This bracket joins three things on an airship's propeller unit: the end of a cross tube, the plate that carries the motor, and a guard ring.

Datum is where the propeller axis crosses the tube's axis.
- Tube: 12.65 mm outside, ending 25 mm from the datum, with a 3.2 mm fore-and-aft hole at 38 mm.
- Motor: 35 mm across, on the propeller axis and hot in use. It must not touch the bracket.
- Motor plate: its rear face is 14.5 mm ahead of the datum, with three 3.2 mm holes at 38 mm radius, one in line with the tube and the others 120° either side.
- Guard ring: 147 mm inside radius, 70 mm long, rear edge 9 mm ahead of the datum. We hold it at the same two 120° positions, by small screws 22 and 36 mm from that edge. Another part holds it at the tube.
- Propeller: 127 mm radius, its hub 39.5 to 49.5 mm ahead of the datum. The bracket must stay clear of the blades.

Thrust is 11 N, and the ring may be pushed inwards with 40 N. The air must flow past. Four a year.

A socket, a spider and ring feet in one piece would be awkward to machine, so I print it in nylon powder.

The middle is a 5.5 mm thick spider with a 39 mm hole, which keeps 2 mm of air round the motor. Two arms run out to the ring, tapering to 8 mm at the tip, so they block little of the wash. Large 70 mm blends spread the load where arms and socket meet.

Taken as 8 mm wide and only 5.5 mm thick throughout, an arm pushed end-on buckles at about π² × 1700 × 111 / 118² = 134 N, against 40 N; the ring also pushes off-centre, so this needs a test. Bending is worse: with arms as thin as the spider, a push at the ring's front edge would act 67 mm ahead of the arm's middle, and if the ring spreads none of it, the arm's thin end would see 40 × 67 / (8 × 5.5² / 6) = 66 MPa, over printed nylon's 48 MPa or so. Such arms would be too weak for that, and too limber: the feet are only 11 mm from the blade tips. So I thicken them rearwards to 12 mm, from 45 mm radius, just outside the plate's screws, to the ring. The push then acts 70.5 mm ahead of the arm's middle, and the thin end sees 40 × 70.5 / (8 × 12² / 6) = 15 MPa. At the plate's screws, where the nuts need their seat, the arm stays 5.5 mm thick, but has 22 mm of width beside the hole: 40 × 67 / (22 × 5.5² / 6) = 24 MPa. Taken as 8 mm wide and 12 mm thick throughout, which the thinner but wider root about evens out, the arm tilts at its end by 40 × 70.5 × 118 / (1700 × 1152) = 0.17 rad, which swings the foot's front end, 42.5 mm ahead, inwards by about 7 mm. The test must also show that the feet stay clear of the blades. It must be done with the motor plate screwed on, since the rim round the motor's hole, only 5.5 mm square at its narrowest, relies on it. Each arm ends in a foot 12 mm wide, which runs back as far as the arm and 42 mm forward inside the ring, enough for both screws in line.

The third limb is a 19 mm wide socket. It grips 31 mm of the tube in a 13 mm bore and has a floor for the tube's end. One of the plate's screws goes right through plate, socket and tube, so it also locks the tube.

The part in FreeCAD (millimetres):

```python
"""Motor mount. A spider that stands clear round the motor: two arms with feet for the ring, and one with the socket for the cross tube."""

import math

import FreeCAD as App
import Part
from FreeCAD import Vector

PILOT_SMALL = 1.7
CLEAR_M3 = 3.2
TUBE_HALF = 375
EDGE = 0.4
NACELLE_Y = 400
RING_RADIUS = 147
RING_WALL = 1.5
RING_SLIT = 0.1
RING_SCREW_AT = (22, 36)
SPIDER_X, SPIDER_THICK, SPIDER_BORE, SPIDER_BLEND = -9, 5.5, 39, 70
ARM_ANGLES, ARM_ROOT, ARM_TIP, FOOT_THICK, FOOT_WIDTH, FOOT_LENGTH = (60, 300), 32, 8, 9, 12, 42
ARM_THICK, ARM_STEP = 12, 45  # the arms' thickness, and the radius where it begins, clear of the plate's nuts
CLIP_ANGLE = 180
SOCKET_SIZE, SOCKET_FROM, SOCKET_TO, SOCKET_BORE, SOCKET_SCREW = 19, 21, 56, 13, 38
FOOT_ANGLES = (*ARM_ANGLES, CLIP_ANGLE)
ORIGIN, X_AXIS, Y_AXIS = Vector(0, 0, 0), Vector(1, 0, 0), Vector(0, 1, 0)


def arm(angle, reach, tip, x, thick):
    outline = Part.makePolygon([
        Vector(x, 0, -ARM_ROOT / 2),
        Vector(x, reach, -tip / 2),
        Vector(x, reach, tip / 2),
        Vector(x, 0, ARM_ROOT / 2),
        Vector(x, 0, -ARM_ROOT / 2),
    ])
    return Part.Face(outline).extrude(X_AXIS * thick).rotated(ORIGIN, X_AXIS, angle)


def disc(radius, x, thick):
    return Part.makeCylinder(radius, thick, Vector(x, 0, 0), X_AXIS)


def ring_foot(angle):
    x, length = SPIDER_X - FOOT_LENGTH, FOOT_LENGTH + ARM_THICK - SPIDER_THICK
    foot = Part.makeBox(length, RING_RADIUS + 1, FOOT_WIDTH, Vector(x, 0, -FOOT_WIDTH / 2))
    foot = foot.common(disc(RING_RADIUS - RING_SLIT / 2, x, length))
    foot = foot.cut(disc(RING_RADIUS - FOOT_THICK, x - 1, length + 2))
    return foot.rotated(ORIGIN, X_AXIS, angle)


plate_x = SPIDER_X - SPIDER_THICK
arm_reach = RING_RADIUS - FOOT_THICK / 2

spider = arm(CLIP_ANGLE, SOCKET_TO, SOCKET_SIZE, plate_x, SPIDER_THICK)
spider = spider.multiFuse([arm(angle, arm_reach, ARM_TIP, plate_x, SPIDER_THICK) for angle in ARM_ANGLES]).removeSplitter()
# The three corners between the arms
corners = [e for e in spider.Edges if math.hypot(e.CenterOfMass.y, e.CenterOfMass.z) < SPIDER_BORE / 2 + SPIDER_THICK]
spider = spider.makeFillet(SPIDER_BLEND, corners)
spider = spider.fuse(disc(SPIDER_BORE / 2 + SPIDER_THICK, plate_x, SPIDER_THICK))
spider = spider.cut(disc(SPIDER_BORE / 2, plate_x - 1, SPIDER_THICK + 2)).removeSplitter()

# Arms and feet are thickened rearwards against a push at the ring's front edge
step = disc(ARM_STEP, SPIDER_X - 1, ARM_THICK - SPIDER_THICK + 2)
thickenings = [arm(angle, arm_reach, ARM_TIP, SPIDER_X, ARM_THICK - SPIDER_THICK).cut(step) for angle in ARM_ANGLES]
feet = [ring_foot(angle) for angle in ARM_ANGLES]

socket_height = SOCKET_SIZE / 2 - plate_x
socket = Part.makeBox(socket_height, SOCKET_TO - SOCKET_FROM, SOCKET_SIZE, Vector(plate_x, -SOCKET_TO, -SOCKET_SIZE / 2))
socket_edges = [e for e in socket.Edges if e.CenterOfMass.x > SOCKET_SIZE / 2 - 0.01 and e.Length > SOCKET_SIZE + 0.01]
socket = socket.makeFillet(SOCKET_SIZE / 4, socket_edges)

mount = spider.multiFuse(thickenings + feet + [socket]).removeSplitter()

# Bore for the cross tube, with a countersunk mouth
mouth = Vector(0, -SOCKET_TO, 0)
mount = mount.cut(Part.makeCylinder(SOCKET_BORE / 2, SOCKET_TO - (NACELLE_Y - TUBE_HALF), mouth, Y_AXIS))
mount = mount.cut(Part.makeCone(SOCKET_BORE / 2 + 2 * EDGE, SOCKET_BORE / 2, 2 * EDGE, mouth, Y_AXIS))

for angle in FOOT_ANGLES:
    screw = Part.makeCylinder(CLEAR_M3 / 2, socket_height + 2, Vector(plate_x - 1, SOCKET_SCREW, 0), X_AXIS)
    mount = mount.cut(screw.rotated(ORIGIN, X_AXIS, angle))

for angle in ARM_ANGLES:
    for at in RING_SCREW_AT:
        screw = Part.makeCylinder(PILOT_SMALL / 2, FOOT_THICK + RING_WALL + 1, Vector(SPIDER_X - at, RING_RADIUS + RING_WALL, 0), -Y_AXIS)
        mount = mount.cut(screw.rotated(ORIGIN, X_AXIS, angle))

result = mount.removeSplitter()
Part.show(result)
```
